A standing passenger holds on to this handle, behind the rear upright of a boat's sunshade frame. The upright is a 42 mm aluminium tube that bows forward between the two joints. Taking the lower joint on its axis as datum, the upper joint is 49 mm aft and 733 mm up; the upright leans 7° forward at the lower joint and 16° aft at the upper one. A gloved hand needs 50 mm of room in front of the grip and a thickness of at most 40 mm. The passenger may haul with 700 N in any horizontal direction at the middle. Salt spray, 1000 a year.

A 34 x 2 mm tube suits the hand and the load. Even as a plain beam on two supports 735 mm apart, 700 N gives 129 Nm and 85 MPa; welded 6061 yields at about 105 MPa.

The handle leaves the upright at 74° and returns at 67°, steep enough for a torch all round. The main grip is a 220 mm straight. Above it the tube steps aft, 12° out and 12° back, to follow the upright as that curves aft. Without this step the room near the top would fall below 50 mm; with it there are about 70 mm or more along the grip.

All bends lie in one plane. The tightest has a 120 mm radius, 3.5 diameters, so the 6061 tube is bent soft and aged to T6 afterwards. Then the ends are coped to the upright's 42 mm, and a 6 mm vent is drilled near each.

CAD program (CadQuery, mm):

```python
"""Handle. The origin is the lower joint, on the upright's axis. z is not up: it runs along the handle's lower end, 67° aft of vertical, and x points down and aft."""

from math import radians
import cadquery as cq

TUBE_D, HANDLE_D = 42, 34
HANDLE_WALL = 2
TUBE_R = TUBE_D / 2
COPE_EASE = 0.1  # a cope is cut deeper by this, so that it also fits a bowed tube
VENT_D = 6  # every tube is open at both ends, so that the anodising baths are flushed out and spray drains
COPE_VENT = 40
UPPER_REAR = [(20, 0, 7.5, 900), (65, 0, 24.5, 1740), (78, 0, 0, 0)]
HANDLE = [(30, 0, -67, 120), (220, 0, 12, 600), (52, 0, -12, 150), (52, 0, -51, 150), (25, 0, 0, 0)]
HANDLE_AT, HANDLE_ANGLE = (111, 851), 74  # both ends, along the upper rear tube


def rot_y(angle):
    return cq.Location((0, 0, 0), (0, 1, 0), angle)


def rot_z(angle):
    return cq.Location((0, 0, 0), (0, 0, 1), angle)


def along(table, distance):
    """The place at that distance along a bent tube: z is the heading, and bends go toward x."""
    place = cq.Location((0, 0, 0))
    for feed, turn, angle, radius in table:
        place = place * cq.Location((0, 0, min(feed, distance)))
        distance -= feed
        if distance <= 0:
            break
        if angle:
            arc = radians(abs(angle)) * radius
            centre = cq.Location((radius if angle > 0 else -radius, 0, 0))
            place = place * rot_z(turn) * centre * rot_y(angle * min(distance / arc, 1)) * centre.inverse
            distance = max(distance - arc, 0)
    return place


def length(table):
    return sum(feed + radians(abs(angle)) * radius for feed, _, angle, radius in table)


GRIP = along(UPPER_REAR, HANDLE_AT[0]) * rot_y(HANDLE_ANGLE)
HANDLE_COPES = [GRIP.inverse * along(UPPER_REAR, at) * cq.Location((COPE_EASE, 0, 0)) for at in HANDLE_AT]


def vent(table, distance, turn=0):
    """A hole through the wall of a bent tube, toward z of this place."""
    return along(table, distance) * rot_z(turn) * rot_y(90)


HANDLE_VENTS = [vent(HANDLE, COPE_VENT), vent(HANDLE, length(HANDLE) - COPE_VENT, 180)]


def path_point(distance):
    """The point at that distance along the handle, in the XZ plane."""
    x, _, z = along(HANDLE, distance).toTuple()[0]
    return x, z


path = cq.Workplane("XZ")
run = 0
for feed, _, angle, radius in HANDLE:
    arc = radians(abs(angle)) * radius
    path = path.lineTo(*path_point(run + feed))
    if angle:
        path = path.threePointArc(path_point(run + feed + arc / 2), path_point(run + feed + arc))
    run += feed + arc

tube = (
    cq.Workplane("XY")
    .circle(HANDLE_D / 2)
    .circle(HANDLE_D / 2 - HANDLE_WALL)
    .sweep(path.wire())
)

cope_tool = cq.Workplane("XY").circle(TUBE_R).extrude(1.5 * HANDLE_D, both=True).val()
for cope in HANDLE_COPES:
    tube = tube.cut(cq.Workplane(obj=cope_tool.moved(cope)))

vent_tool = cq.Workplane("XY").circle(VENT_D / 2).extrude(HANDLE_D).val()
for place in HANDLE_VENTS:
    tube = tube.cut(cq.Workplane(obj=vent_tool.moved(place)))

result = tube
```
